An open electronics bay lies in the top of an aircraft's wing. Its left half needs a lining that protects the foam and carries the electronics. Datum: midplane (x, right), leading edge (y, forward), flat underside of the wing (z, up).

The bay in the foam reaches to x = −228, from y = −60 to −130, with 7 mm corners. A wooden floor below reaches to x = −55, with its top at z = 3. It has a window under the flight controller, to x = −18 and from y = −65 to −125. Beyond the wood the bay is open down to the wing's lower skin, whose top is at z = 0.5. Nothing may stand above the wing's upper surface, 26 to 29 mm up.
- Flight controller: 10 g, holes on a 30.5 mm square about (0, −95). Two are on this side; their grommets sit at z = 12 and take 2.9 mm tapping screws.
- Wing screws: M5, at x = −36, y = −72 and −118, clamping through the lining.
- Arming holder, with the socket of the motor's arming plug: 19 × 25 mm, rises at x = −36, y = −95 as the wing is lowered.
- Aileron lead: leaves outward at y = −74, z = 10.

A 3 g receiver is glued in. Dry weather only; 100 a year.

The lining carries little, so it should be thin, but it needs posts and must end level with a curved wing surface. Sintered PA12 gives all of that in one piece.

It is a tray with 0.8 mm floor and walls, open at the midplane. Outside it is 0.1 mm smaller than the bay, for glue. The upper edge follows the wing's section, so nothing stands in the airflow.

Two 7 mm posts rise to z = 12 for the flight controller, with 2.3 mm pilots 9 mm deep. The wing screws pass through 5.8 mm holes, and clamp the thin floor against the wood beneath, which takes their load.

The opening for the arming holder is 20.2 × 26.2 mm. That leaves 0.6 mm all round, so that the wing can be lowered over it without catching. A 10 mm wide opening with a pointed top lets the aileron lead out through the end wall.

CAD program (build123d, mm):

```python
"""Left bay liner."""

import math
from functools import cache
from itertools import accumulate
from build123d import *

ADD, CUT, KEEP = Mode.ADD, Mode.SUBTRACT, Mode.INTERSECT
RIGHT = (1, 0, 0)
UP = (0, 0, 1)
DOWN = (0, 0, -1)
SIDES = (1, -1)
GLUE = 0.1  # bond line, and the play of a glued tube or peg
CHORD = 250
EDGE = 1.5
FOIL_TOP = [(0, 6), (2.5, 11), (6, 14.3), (12.5, 18.6), (25, 23.5), (50, 28.2), (75, 29.2), (100, 28.5), (125, 26.3), (150, 22.9), (175, 18.4), (200, 13.2), (225, 7.4), (CHORD, EDGE)]
FOIL_CHIN = [(2.2, 2.2), (7, 0.4), (13, 0)]  # flat from here aft
JOINT_X = 252
BAY_X, BAY_Y, BAY_R, LINER = 228, (-130, -60), 7, 0.8
BAY_MID = sum(BAY_Y) / 2
WING_SCREWS = [(x, BAY_MID + y) for y in (23, -23) for x in (36, -36)]
RISER_X = 36
HOLDER = (19, 25, 1.5)
HOLDER_PLAY = 0.6
LEAD_Y = -74
LEAD_Z = 10
PLY = 3
PILOT_HOLES = 30.5
PILOT_POST = 12


def slab(x0, x1, y0, y1, z0, z1, r=0, mode=ADD):
    """A block between these planes, its upright edges rounded."""
    with BuildSketch(Plane.XY.offset(z0)) as plan:
        with Locations(((x0 + x1) / 2, (y0 + y1) / 2)):
            if r:
                RectangleRounded(abs(x1 - x0), abs(y1 - y0), r)
            else:
                Rectangle(abs(x1 - x0), abs(y1 - y0))
    extrude(plan.sketch, amount=z1 - z0, dir=UP, mode=mode)


def peg(start, way, d, length, mode=ADD):
    """A round boss or, with CUT, a hole."""
    with Locations(Plane(start, z_dir=way)):
        Cylinder(d / 2, length, align=(Align.CENTER, Align.CENTER, Align.MIN), mode=mode)


def across(outline, x0, x1, mode=ADD):
    """A side view, drawn in y and z, extruded from x0 to x1."""
    extrude(Plane.YZ.offset(x0) * outline, amount=x1 - x0, dir=RIGHT, mode=mode)


def figure(*corners):
    """A sketch through corners (u, v) or (u, v, radius)."""
    turn = sum(a[0] * b[1] - a[1] * b[0] for a, b in zip(corners, corners[1:] + corners[:1]))
    with BuildSketch() as sketch:
        Polygon(*[c[:2] for c in (corners if turn > 0 else corners[::-1])], align=None)
        for u, v, r in (c for c in corners if len(c) > 2):
            fillet(sketch.vertices().sort_by_distance((u, v, 0))[0], r)
    return sketch.sketch


def foil(x, chord=CHORD, rise=0, thick=1, lift=0):
    """The wing's section at x; the trailing edge stays in line as the chord shrinks."""
    spot = lambda aft, up: Vector(x, chord - CHORD - aft * chord / CHORD, rise + up)
    top = [spot(a, h * thick + EDGE * (1 - thick) * a / CHORD + lift) for a, h in FOIL_TOP[::-1]]
    points = top + [spot(a, h * thick) for a, h in FOIL_CHIN]
    plain = FOIL_TOP[::-1] + FOIL_CHIN
    run = [0, *accumulate(math.dist(a, b) for a, b in zip(plain, plain[1:]))]
    curve = Edge.make_spline(points, [(top[1] - top[0]) / run[1], Vector(0, -chord / CHORD, 0)], parameters=run, scale=False)
    heel = spot(CHORD, 0)
    return Wire([curve, Edge.make_line(points[-1], heel), Edge.make_line(heel, points[0])])


def wing_body(x0, x1, lift=0):
    return Solid.extrude(Face(foil(x0, lift=lift)), (x1 - x0, 0, 0))


def risers(z0, z1, size=HOLDER, play=HOLDER_PLAY):
    """The openings for the holders, one on each side, with play all round."""
    half, long, r = size[0] / 2 + play, size[1] / 2 + play, size[2] + play
    for s in SIDES:
        slab(s * RISER_X - half, s * RISER_X + half, BAY_MID - long, BAY_MID + long, z0, z1, r, CUT)


def pilot_posts():
    return [(x * PILOT_HOLES / 2, BAY_MID + y * PILOT_HOLES / 2) for x in SIDES for y in SIDES]


@cache
def make_right_liner():
    (rear, front), end = (BAY_Y[0] + GLUE, BAY_Y[1] - GLUE), BAY_X - GLUE
    with BuildPart() as liner:
        slab(-20, end, rear, front, PLY, 40, BAY_R)
        slab(-20, end - LINER, rear + LINER, front - LINER, PLY + LINER, 40, BAY_R - LINER, CUT)
        add(wing_body(GLUE, JOINT_X), mode=KEEP)
        for x, y in pilot_posts()[:2]:
            peg((x, y, PLY), UP, 7, PILOT_POST - PLY)
            peg((x, y, PILOT_POST), DOWN, 2.3, 9, CUT)
        for x, y in WING_SCREWS[::2]:
            peg((x, y, 0), UP, 5.8, 10, CUT)
        risers(0, 10)
        across(figure((LEAD_Y - 5, LEAD_Z - 4), (LEAD_Y + 5, LEAD_Z - 4), (LEAD_Y + 5, LEAD_Z + 2), (LEAD_Y, LEAD_Z + 7), (LEAD_Y - 5, LEAD_Z + 2)), end - 3, end + 1, CUT)  # aileron lead
    return liner.part


piece = make_right_liner()

with BuildPart() as mirrored:
    add(piece.mirror(Plane.YZ))

result = mirrored.part
```
